We need the removable side of an RF box, 480 mm long and 500 mm high. It completes the screen at 13.56 MHz. Measure y back and z up from its lower front corner.

The case offers M4 threads at:
- y 9 and 471, z 30, 140, 250, 360, 470
- y 424, z 140, 250, 360, 470
- z 9, 162 and 491, y 75, 185, 295, 405

Inside, the lid carries an interlock angle (M4 at y 76 and 122, z 76 and 136) and a separate stiffener (M4 at y 275, z 250 and 360).

Two recessed handles sit at y 70 and 350, z 372. Their wells are 93 × 50 mm, long side level, with M4 screws at 102 × 59 mm. One handle may have to hold 300 N. Only the handles may stand proud. A 4.5 mm port goes through the lid at y 49, z 28. Indoor use, 300 a year.

The lid is a flat 2 mm sheet of aluminium 5052, laser-cut. It needs no bends, because the case has the flanges and the stiffener is separate. A conductive conversion coat keeps the seams in contact.

All 32 screws on the given points are flush. The countersinks are 8.4 mm wide, so they take the rim of a 7.5 mm head, and the cone uses 1.4 mm of the sheet. Along each seam the screws are at most 110 mm apart. The wavelength is 22 m, so such a gap hardly leaks.

The handle openings are 94 × 51 mm, 0.5 mm clear of the wells all round. Two millimetres is too thin for a good M4 thread, so 5.4 mm holes take clinched nuts for the handle screws. Even if two of a handle's four screws took the whole 300 N, that would be 150 N each. The outer corners have a 2 mm radius. There is also a 4.5 mm hole low at the front.

CAD program (build123d, mm):

```python
"""Lid. The origin is the middle of the outer face, with X back, Y up and Z outward: the brief's y is X + 240, its z is Y + 250."""

from build123d import *

EAST = (1, 0, 0)
WEST = (-1, 0, 0)
FORE = (0, -1, 0)
UP = (0, 0, 1)
DOWN = (0, 0, -1)
CUT, FLIP = Mode.SUBTRACT, Rot(180, 0, 0)
W, L, H = 175, 480, 500
T, THIN, PLATE_T = 2, 1.5, 5
INSIDE = W - T - PLATE_T
MID = PLATE_T + INSIDE / 2
EDGE = 9
ROW_Y, ROW_Z = (75, 185, 295, 405), (30, 140, 250, 360, 470)
END_SCREW_X = (MID - 51, MID + 51)
SHELF_Z = 171
WALL_Y = 415
CLEAR = {2: 2.4, 2.5: 2.9, 3: 3.4, 4: 4.5, 5: 5.5, 6: 6.6}
SINK = {3: 6.3, 4: 8.4}
SINK_HOLE = {3: 3.5, 4: 5.6}
NUT_HOLE = 5.4
HANDLE_T = 3.5
HANDLE_PITCH = (102, 59)
HANDLE_WELL = (93, 50)
HANDLE_HOLE = [size + 1 for size in HANDLE_WELL]
HANDLE_Y, HANDLE_X, HANDLE_Z = (70, 350), 121, 372
INPUT_X = 44
DRIVE_X, LOAD_Z, TUNE_Z = 76, 220, 422
POST_L = 75
COMB_T = 12
COIL_X = PLATE_T + POST_L + COMB_T / 2
COIL_Z = 327
MOTOR_PITCH = 47.14
FAN_PITCH = 82.5
SHIELD_PITCH = 45
RIB_Y = 266


def sites(way, points):
    """Places whose z axis points the given way."""
    return [Plane(p, (0, way[0], 0) if way[0] else EAST, way).location for p in points]


def site(way, *point):
    return sites(way, [point])[0]


def on_panel(*points):
    return sites(FORE, [(x, 0, z) for x, z in points])


def grid(places, dx, dy, nx=2, ny=2):
    return [p * q for p in places for q in GridLocations(dx, dy, nx, ny).local_locations]


def pair(places, dx):
    return grid(places, dx, 0, 2, 1)


def lift(places, by):
    return [p * Pos(0, 0, by) for p in places]


def behind(places, by):
    return [p * Pos(0, 0, -by) * FLIP for p in places]


LID = site(EAST, W, L / 2, H / 2)
LID_HANDLES = sites(EAST, [(W, y, HANDLE_Z) for y in HANDLE_Y])
TOP_HANDLES = [Pos(HANDLE_X, y, H) * Rot(0, 0, 90) for y in HANDLE_Y]
LID_PORT = site(EAST, W, 49, 28)
BREAKER_BAY, SPARE, BIAS_SEAT = on_panel((44, 46), (151, 224), (133, 364))
DRIVES = sites(FORE, [(DRIVE_X, WALL_Y, z) for z in (LOAD_Z, TUNE_Z)])
FAN_SEAT = site(FORE, COIL_X, WALL_Y, COIL_Z)
SEAMS = {"front": [(EDGE, z) for z in ROW_Z], "rear": [(L - EDGE, z) for z in ROW_Z],
         "top": [(y, H - EDGE) for y in ROW_Y], "bottom": [(y, EDGE) for y in ROW_Y],
         "shelf": [(y, SHELF_Z - EDGE) for y in ROW_Y], "wall": [(WALL_Y + EDGE, z) for z in ROW_Z[1:]]}
LID_TO = {k: sites(EAST, [(W, *p) for p in row]) for k, row in SEAMS.items()}
LID_TO["striker"] = grid([site(EAST, W, 99, 106)], 46, 60)
LID_TO["rib"] = sites(EAST, [(W, RIB_Y + EDGE, z) for z in ROW_Z[2:4]])
PLATE_TO = {k: sites(WEST, [(0, *p) for p in row if p != (ROW_Y[1], H - EDGE)]) for k, row in SEAMS.items()}
TOP_TO = {k: sites(UP, [(x, SEAMS[k][0][0], H) for x in END_SCREW_X]) for k in ("front", "wall", "rear")}
BOTTOM_TO = {k: sites(DOWN, [(x, SEAMS[k][0][0], 0) for x in END_SCREW_X]) for k in ("front", "rear")}
LID_SCREWS, PLATE_SCREWS, TOP_SCREWS, BOTTOM_SCREWS = (sum(to.values(), []) for to in (LID_TO, PLATE_TO, TOP_TO, BOTTOM_TO))
LID_HANDLE_SCREWS, TOP_HANDLE_SCREWS = (lift(grid(h, *HANDLE_PITCH), HANDLE_T) for h in (LID_HANDLES, TOP_HANDLES))
SHIELD_SCREWS = pair([BIAS_SEAT], SHIELD_PITCH)
THUMB_SCREWS = lift(on_panel((INPUT_X, 226), (80, 209), (80, 185)), T)
FIXING_POINTS = grid(on_panel((MID, 332)), 70, 72, 3, 3)
NUTS = {k: behind(LID_TO[k] + TOP_TO.get(k, []) + BOTTOM_TO.get(k, []), 2 * T) + behind(PLATE_TO.get(k, []), PLATE_T + T) for k in LID_TO}
NUTS["front"] += behind(FIXING_POINTS, T) + behind(THUMB_SCREWS, 2 * T)
NUTS["top"] += behind(TOP_HANDLE_SCREWS, HANDLE_T + T)
NUTS["lid"], NUTS["shield"] = behind(LID_HANDLE_SCREWS, HANDLE_T + T), behind(SHIELD_SCREWS, T + THIN)
MOTOR_NUTS, FAN_NUTS = grid(DRIVES, MOTOR_PITCH, MOTOR_PITCH), grid([FAN_SEAT], FAN_PITCH, FAN_PITCH)
NUTS["wall"] += MOTOR_NUTS + FAN_NUTS


def at(frame, places):
    """Places of the product, seen from the piece that stands at frame."""
    return Locations(*[frame.inverse() * p for p in places])


def drill(frame, places, d, reach=6):
    with at(frame, places):
        Hole(d / 2, reach)


def countersink(frame, places, size=4):
    with at(frame, places):
        CounterSinkHole(SINK_HOLE[size] / 2, SINK[size] / 2, PLATE_T + 1, 90)


def window(frame, places, size, r):
    with BuildSketch(*[Plane(frame.inverse() * p) for p in places]) as opening:
        RectangleRounded(*size, r)
    extrude(opening.sketch, T, both=True, mode=CUT)


def block(size, z0, z1, centre=(0, 0), r=0, mode=Mode.ADD):
    with BuildSketch(Plane((*centre, z0), EAST, UP)) as outline:
        RectangleRounded(*size, r) if r else Rectangle(*size)
    extrude(outline.sketch, z1 - z0, UP, mode=mode)


with BuildPart() as lid:
    block((L, H), -T, 0, r=2)
    window(LID, LID_HANDLES, HANDLE_HOLE, 3)
    drill(LID, NUTS["lid"], NUT_HOLE)
    drill(LID, [LID_PORT], CLEAR[4])
    countersink(LID, LID_SCREWS)

result = lid.part
```
